A hand-pumped press of about 12 kg stands unfixed on a smooth glove-box floor, and something under its aluminium block must keep it from sliding or tipping while the operator pulls the lever forward with up to 35 N, which tips it with up to 7.5 N m about the front edge of its support. The block's underside measures 172 mm wide and 135 mm deep over its edges, which are chamfered 1 mm, and its four upright corners are cut off by 3 mm; the centre of mass lies about 73 mm behind the front face, and M8 bolts for rougher use come up from below on the middle of the width, 50 mm in front of and behind the middle of the depth. Mineral oil, electrolyte and ethanol can drip onto it, and 300 are needed a year.

The press weighs 12 × 9.81 = 118 N, so every millimetre by which its support is set back from the front costs 0.12 N m. I use one sheet, 169 x 132 mm, that ends 1.5 mm inside the block's outline. It holds the press down with 118 N × 71 mm = 8.4 N m against the 7.5 N m of the pull. Feet set 10 mm back would hold only 7.4 N m, and the press would tip.

Against sliding it needs a friction coefficient of 35 / 118 = 0.3, which I expect from rubber on a smooth dry floor. NBR stands the oil. Ethanol swells it a little and the electrolyte's solvents swell it badly, so drips must be wiped up at once, which the grip needs too, and a sole that has swollen or come loose must be replaced. The sheet is 1 mm thick, laser-cut, which needs no mould for 300 a year, and glued on.

The 1.5 mm inset keeps it on the flat inside the block's chamfer. Its corners have a 4 mm radius, because square ones would reach past the flat at the block's cut-off corners. Two 9 mm holes pass the M8 bolts.

The part in OpenSCAD (millimetres):

```openscad
// Sole. Grips the bench right out to the block's edges, so that the whole depth resists the pull on the lever.

$fn = 96;

BLOCK_LEFT = -57;
BLOCK_RIGHT = 115;
BLOCK_FRONT = -78;
BLOCK_BACK = 57;
BLOCK_W = BLOCK_RIGHT - BLOCK_LEFT;
BLOCK_L = BLOCK_BACK - BLOCK_FRONT;
SOLE_T = 1;
SOLE_INSET = 1.5;
SOLE_CORNER = 4;
ANCHOR_CLEARANCE = 9;  // M8
ANCHOR_SPAN = 100;

linear_extrude(SOLE_T)
    difference() {
        offset(r = SOLE_CORNER)
            offset(delta = -SOLE_CORNER)
                square([BLOCK_W - 2 * SOLE_INSET, BLOCK_L - 2 * SOLE_INSET], center = true);
        for (y = [-ANCHOR_SPAN / 2, ANCHOR_SPAN / 2])
            translate([0, y])
                circle(d = ANCHOR_CLEARANCE);
    }
```
